Design the magnetic core that throws a sensing coil's field forwards out of a proximity sensor, at about 580 kHz. It drops into a plastic cup of 22.7 mm bore and sits against the cup's flat floor, with its open side to that floor.

The winding is on a ring-shaped bobbin of 11.7 mm bore, 19.1 mm outside and 5.6 mm high, which must lie inside the core near its front. Its two leads leave towards the back. A round peg, 5.2 mm in diameter and 3 mm long, enters the middle of the core's back to centre a circuit board. Up to 10 mm of depth is free. The core is bonded in and carries no load beyond its own shock. Quantity: 100,000 a year.

At 580 kHz the core has to be a poor conductor, which points to MnZn ferrite, pressed from powder and sintered. The shape is a half pot, closed behind and open in front, so the field leaves mainly towards the target.

Its 22.5 mm diameter nearly fills the cup. A groove of 19.5/11.3 mm, 5.9 mm deep, takes the bobbin with 0.2 mm round it. The post, with a 5.4 mm hole for the peg, has 77 mm² of section. The 3 mm back offers π x 11.3 x 3 = 106 mm² round the post and the 1.5 mm rim about 88 mm², so neither chokes the flux. Total height is 8.9 mm.

Two opposite slots, 3.5 mm wide, run the full height and open at the rim. They let the leads out and leave no undercut for the press. Poles and rim are ground, so the front lies flat on the floor.

CAD program (build123d, mm):

```python
"""Pot core. Half pot core, open to the face, with two wire slots. stock: what the grinder takes off the poles and the rim."""

from build123d import *

CORE_D, CORE_H, CORE_HOLE = 22.5, 8.9, 5.4  # half pot core, as large as the cup's bore allows
GROOVE_D, POST_D, GROOVE_H, SLOT_W, SLOT_FROM = 19.5, 11.3, 5.9, 3.5, 7.5
stock = 0

with BuildPart() as core:
    with BuildSketch(Plane.XY.offset(-stock)):
        Circle(CORE_D / 2 + stock)
        Circle(CORE_HOLE / 2, mode=Mode.SUBTRACT)
        with PolarLocations(SLOT_FROM + CORE_D / 2, 2, start_angle=90):
            SlotOverall(CORE_D, SLOT_W, mode=Mode.SUBTRACT)
    extrude(amount=CORE_H + stock)
    with BuildSketch(Plane.XY.offset(GROOVE_H)):
        Circle(GROOVE_D / 2)
        Circle(POST_D / 2, mode=Mode.SUBTRACT)
    extrude(amount=-CORE_H, mode=Mode.SUBTRACT)

result = core.part
```
